In a gauge with electric limits, this arm links a plastic hub to a contact rod and passes 1 A from a spiral spring to that rod. Use the hub's axis and the rod's mid-plane as datums.

- Hub: a 4 mm sleeve, free from 1.9 mm on one side of the plane to 3.9 mm on the other. The arm must not slip on it.
- Rod: silver-nickel, 0.8 mm in diameter and 20 mm long. It starts 6 mm out, and its axis passes 1.6 mm beside the hub's.
- Spring: a strip 0.5 mm wide. Its inner end sits at 2.2 mm radius, 2.3 mm from the plane on the longer side.
- Counterweight: needs a round seat of 2.2 mm radius opposite the rod, in the plane.

Spring and magnet load the arm with 0.15 N·mm at most. Outside the hub, stay within 1.7 mm of the plane, and keep the arm light, as all its weight must be balanced. -60 to +60 °C. Two per gauge, 20,000 a year; one is fitted turned over.

The arm is one blank of 0.2 mm phosphor bronze, which is springy enough to grip the hub when curled and crimped. It is silver plated, 3 µm thick.

The root is curled 300° round the 4 mm sleeve. Its outside radius is then 2.2 mm, the seat that both the spring and the counterweight need. It is 5.4 mm wide, which keeps the arm square to the axle. It reaches 3.7 mm to one side of the rod's plane, under the spring, and only 1.7 mm to the other.

The blade leaves the curl at a tangent, 2 mm from the axis. A 0.8 mm rod on its inner face therefore has its axis at 1.6 mm. The blade ends at 12.5 mm and laps the rod by 6.5 mm for solder.

Outside the hub it is just 1.2 mm wide, to save weight and to pass the spring and its feed. Even if that section took the whole 0.15 N·mm, the stress would be 0.15 / (1.2 x 0.2² / 6) = 19 MPa.

The part in FreeCAD (millimetres):

```python
"""Contact arm."""

import FreeCAD as App
import Part
from FreeCAD import Vector

HUB_R = 2
ARM_WRAP = 300
ROD_FROM = 6
ROD_LAP = 6.5
ARM_T = 0.2
ARM_W = 1.2


def profile(corners, t):
    """A plate of thickness t through corners (x, y, radius)."""
    points = [Vector(x, y, 0) for x, y, r in corners]
    plate = Part.Face(Part.makePolygon(points + points[:1])).extrude(Vector(0, 0, t))
    for radius in sorted({r for x, y, r in corners if r}):
        middles = [Vector(x, y, t / 2) for x, y, r in corners if r == radius]
        edges = [e for e in plate.Edges if any(e.CenterOfMass.distanceToPoint(m) < 1e-6 for m in middles)]
        plate = plate.makeFillet(radius, edges)
    return plate


def contact_arm(clip=(-3.7, 1.7)):
    """A short blade that carries the contact rod; its root is curled round the hub, and the spiral sits on its longer side."""
    end = ROD_FROM + ROD_LAP
    near, far = ([(0, edge, 0), (0.6, edge, 0.3), (1, y, 0.4), (end, y, 0.3)] for edge, y in zip(clip, (-ARM_W / 2, ARM_W / 2)))
    base = profile(near + far[::-1], ARM_T)

    # the bend starts at x = 0 and runs round the hub's axis, below the blade
    low, high = clip
    axis = Vector(0, 0, -HUB_R)
    section = Part.Face(Part.makePolygon([
        Vector(0, low, 0),
        Vector(0, low, ARM_T),
        Vector(0, high, ARM_T),
        Vector(0, high, 0),
        Vector(0, low, 0),
    ]))
    bent = section.revolve(axis, Vector(0, -1, 0), ARM_WRAP)

    # a short straight flange ends the curl
    flange = Part.makeBox(0.2, high - low, ARM_T, Vector(-0.2, low, 0))
    flange = flange.rotated(axis, Vector(0, -1, 0), ARM_WRAP)

    return base.multiFuse([bent, flange]).removeSplitter()


result = contact_arm()
Part.show(result)
```
